- A telephone cradle has a pin in each saddle that feels whether the handset is down. Design that pin.
- Datum: the saddle's surface, on the pin's axis.
- It slides in an ABS sleeve 14 mm long, with a bore of 6.5 mm at the saddle and 6.8 mm at the lower end.
- Handset down: its top is level with the saddle, and its foot rests on a lever's round 4 mm bar whose top is 21.5 mm below.
- Handset lifted: the lever pushes it up 6 mm, where it must stop and not come out. The bar shifts sideways by 0.8 mm on the way.
- A finger can push it 1.2 mm below the saddle, with about 10 N.
- The lever has only a few tenths of a newton to lift it. No grease.
- It goes in from below.
- 40,000 a year, two per phone.

With so little force to lift it and no grease, the pin has to slide freely, so it is injection-moulded in acetal, which runs well on ABS.

The shank is 6 mm at the top and grows to 6.35 mm at the flange. This draft follows the sleeve's own taper and leaves about 0.2 mm or more a side. The top edge is rounded by 2 mm where the handset lands.

The flange is 8.5 mm across and 1.5 mm thick. With the handset down its upper face is 20 mm below the saddle, 6 mm under the sleeve, which gives the stroke. It is too wide for the 6.8 mm bore, so it keeps the pin in, and it stays on the bar through the 0.8 mm shift.

A core of about 3 mm from below leaves an even 1.6 mm wall and a 2 mm top, which avoids sinks. At 10 N the wall sees 10/22 = 0.5 MPa.

CAD program (OpenSCAD, mm):

```openscad
/*
Plunger. Its foot is at z = 0 and its top at z = 21.5, level with the saddle when the handset is down.

SADDLE_Z, SLEEVE_Z and PLUNGER_Z are heights above the table that the phone stands on.
*/

$fn = 96;

THIN = 2.0;
SADDLE_Z = 108;
STROKE = 6;
PLUNGER_D = 6;
FLANGE_D = 8.5;
FLANGE_T = 1.5;
SLEEVE_Z = 94;
PLUNGER_Z = SLEEVE_Z - STROKE - FLANGE_T;
EPS = 0.01;

// A drafted pin, boss or hole along z, d across at its tip.
module peg(d, root, tip, taper = 0.6) {
    h = tip - root;
    translate([0, 0, root])
        cylinder(h = h, r1 = d / 2 + h * tan(taper), r2 = d / 2);
}

// A peg with its tip edge rounded to radius r.
module rounded_peg(d, root, tip, taper, r) {
    h = tip - root;
    steps = $fn / 4;
    // The arc is tangent to the drafted side and to the flat tip.
    arc_x = d / 2 + r * tan(taper) - r / cos(taper);
    arc = [
        for (i = [0 : steps])
            let (a = taper + (90 - taper) * i / steps)
            [arc_x + r * cos(a), tip - r + r * sin(a)]
    ];
    rotate_extrude()
        polygon(concat(
            [[0, root], [d / 2 + h * tan(taper), root]],
            arc,
            [[0, tip]]
        ));
}

module plunger_core() {
    peg(2.8, -EPS, SADDLE_Z - PLUNGER_Z - THIN);
}

module plunger() {
    difference() {
        union() {
            rounded_peg(PLUNGER_D, FLANGE_T - EPS, SADDLE_Z - PLUNGER_Z, 0.5, 2);
            peg(FLANGE_D, 0, FLANGE_T);
        }
        plunger_core();
    }
}

plunger();
```
